Front end of a 400 W servomotor: it carries the motor on the machine and holds the front bearing. Datum: mounting face and shaft axis.
- Machine: 60 mm square, collar 50 h7 x 3 mm, four M5 screws on a 70 mm circle at 45°.
- Bearing: 35 mm outside, 11 mm wide, starting 0.25 mm behind the face on a shim. A plate behind must pinch it by 0.05 mm.
- Bearing cap: 45.95 mm across, 3 mm thick, ahead of the face. Four M3 countersunk screws on a 42 mm circle at 45° run through to the plate, whose threaded collars are 5 mm across and reach 1.2 mm forwards.
- Housing: starts 7.5 mm behind the face, bore 54 H7, to be sealed with 1 mm cord. Four M3 screws at (±16.4, ±26.4) reach 4.2 mm in; a 2 mm dowel sits at (27.7, 12).
- M4 earth screw, 6 mm deep, on the top edge.
- Loads: 277 N across and 110 N along at the bearing; 3.81 N m.
- IP54, up to 85 °C; 20,000 a year.

The shape has a collar, a hub and many holes, and 20,000 a year pay for a die, so I cast it in A380 and machine the seats. Collar and bearing bore are turned in one chucking, so the shaft runs true to the machine.

The bearing bore ends 11.2 mm behind the face. Shim and ring together measure 11.25 mm, which leaves the ring 0.05 mm proud for the plate.

A 3.7 mm spigot enters the housing with 0.03 mm of play. Its groove leaves 0.75 mm for the 1 mm cord, a squeeze of 25%.

Eight pockets, 7.5 mm deep, are cored from the rear. They leave 2.7 mm of wall round the bearing instead of a thick lump that would shrink and turn porous.

The M3 threads go 5.9 mm deep. That clears the screw tips by 1.7 mm and keeps 1.6 mm of closed metal at the mounting face. The edges have 1.7° of draft, so the earth screw gets a flat spot face, 9 mm across.

CAD program (CadQuery, mm):

```python
"""Front flange."""

import cadquery as cq

FRAME = 60
SCREW_NEAR, SCREW_FAR = 16.4, 26.4  # the housing's four M3 screws, from the two middle planes
M3_CLEAR = 3.4
M3 = 3
LEAD_IN = 0.4
SPIGOT_PLAY = 0.03  # off the spigot's diameter
SPIGOT_LENGTH = 3.7
GROOVE_DEPTH = 0.75
GROOVE_WIDTH = 1.4
GROOVE_FROM = 0.8
DOWEL_D = 2
DOWEL_PLACE = (27.7, 12)
DOWEL_SEAT = 5
FLANGE_T, FLANGE_R, FLANGE_DRAFT = 7.5, 5, 1.7
FLANGE_END = FLANGE_T + SPIGOT_LENGTH
BOLT_CIRCLE, BOLT_HOLE = 70, 5.5
COLLAR_D, COLLAR_H, COLLAR_EDGE = 50, 3, 0.3
EARTH_D, EARTH_DEPTH, EARTH_AT = 4, 6.5, 4.7  # earth point for M4 x 6
SPOT_FACE_D, SPOT_FACE_DEPTH = 9, 0.4  # for its ring terminal; it runs on into the housing
TIE_THREAD_DEPTH = 5.9
POCKET_RADIUS, POCKET_W, POCKET_L, POCKET_DEPTH, POCKET_DRAFT = 22.2, 4, 10.4, 7.5, 3.5  # cored from the rear
CAP_RECESS_D = 46
CAP_SCREW_CIRCLE = 42
COLLAR_SINK_D = 6.4
NUT_ROOM_D = 5.3
NUT_ROOM_DEPTH = 1.4
FRONT_OD = 35
FRONT_SPIGOT_D = 54
CORNERS = [(1, 1), (-1, 1), (-1, -1), (1, -1)]
TIE_PLACES = [(a * SCREW_NEAR, b * SCREW_FAR) for a, b in CORNERS]
FLANGE_FACE = cq.Workplane("XY", origin=(0, 0, FLANGE_T))
SPIGOT_FACE = cq.Workplane("XY", origin=(0, 0, FLANGE_END))
COLLAR_FACE = cq.Workplane(cq.Plane((0, 0, -COLLAR_H), (1, 0, 0), (0, 0, -1)))
SPOT_FACE = cq.Workplane(cq.Plane((0, FRAME / 2 - SPOT_FACE_DEPTH, EARTH_AT), (1, 0, 0), (0, 1, 0)))


def turned(*points):
    """A section of (radius, z) points, revolved about z."""
    return cq.Workplane("XZ").polyline(points).close().revolve(360, (0, 0, 0), (0, 1, 0))


def spigot_points(d, root, length=SPIGOT_LENGTH):
    """A spigot's outside from its root to its tip, with the O-ring's groove and a lead-in."""
    r, floor = (d - SPIGOT_PLAY) / 2, d / 2 - GROOVE_DEPTH
    steps = [(r, 0), (r, GROOVE_FROM), (floor, GROOVE_FROM), (floor, GROOVE_FROM + GROOVE_WIDTH), (r, GROOVE_FROM + GROOVE_WIDTH), (r, length - LEAD_IN), (r - LEAD_IN, length)]
    return [(radius, root + along) for radius, along in steps]


def flange_blank():
    """The flange's square plate, drafted from its face."""
    outline = cq.Sketch().rect(FRAME, FRAME).vertices().fillet(FLANGE_R)
    return cq.Workplane("XY").placeSketch(outline).extrude(FLANGE_T, taper=FLANGE_DRAFT)


def flange_pockets():
    """Eight cored pockets between the ribs of the bearing's hub."""
    return (
        cq.Workplane("XY", origin=(0, 0, FLANGE_END))
        .polarArray(POCKET_RADIUS, 22.5, 360, 8)
        .slot2D(POCKET_L, POCKET_W, 90)
        .extrude(-POCKET_DEPTH, taper=POCKET_DRAFT)
        .faces("<Z")
        .edges()
        .fillet(1)
    )


collar, recess, bore = COLLAR_D / 2, CAP_RECESS_D / 2, FRONT_OD / 2
flange = (
    flange_blank()
    .union(turned((0, FLANGE_T), *spigot_points(FRONT_SPIGOT_D, FLANGE_T), (0, FLANGE_END)))
    .union(turned((recess, 0), (recess, COLLAR_EDGE - COLLAR_H), (recess + COLLAR_EDGE, -COLLAR_H), (collar - COLLAR_EDGE, -COLLAR_H), (collar, COLLAR_EDGE - COLLAR_H), (collar, 0)))
    .cut(turned((0, 0), (bore + LEAD_IN, 0), (bore, LEAD_IN), (bore, FLANGE_END), (0, FLANGE_END)))
    .cut(flange_pockets())
)
flange = (
    flange.copyWorkplane(FLANGE_FACE)
    .polarArray(BOLT_CIRCLE / 2, 45, 360, 4)
    .hole(BOLT_HOLE)
    # the collar clears the heads, which bear on the cap
    .copyWorkplane(COLLAR_FACE)
    .polarArray(CAP_SCREW_CIRCLE / 2, 45, 360, 4)
    .cskHole(M3_CLEAR, COLLAR_SINK_D, 90)
    .copyWorkplane(SPIGOT_FACE)
    .polarArray(CAP_SCREW_CIRCLE / 2, 45, 360, 4)
    .circle(NUT_ROOM_D / 2)
    .cutBlind(-NUT_ROOM_DEPTH)
    .copyWorkplane(FLANGE_FACE)
    .pushPoints(TIE_PLACES)
    .circle(M3 / 2)
    .cutBlind(-TIE_THREAD_DEPTH)
    .copyWorkplane(FLANGE_FACE)
    .pushPoints([DOWEL_PLACE])
    .circle(DOWEL_D / 2)
    .cutBlind(-DOWEL_SEAT)
    .copyWorkplane(SPOT_FACE)
    .circle(SPOT_FACE_D / 2)
    .cutBlind(SPOT_FACE_DEPTH)
    .copyWorkplane(SPOT_FACE)
    .circle(EARTH_D / 2)
    .cutBlind(-EARTH_DEPTH)
)

result = flange
```
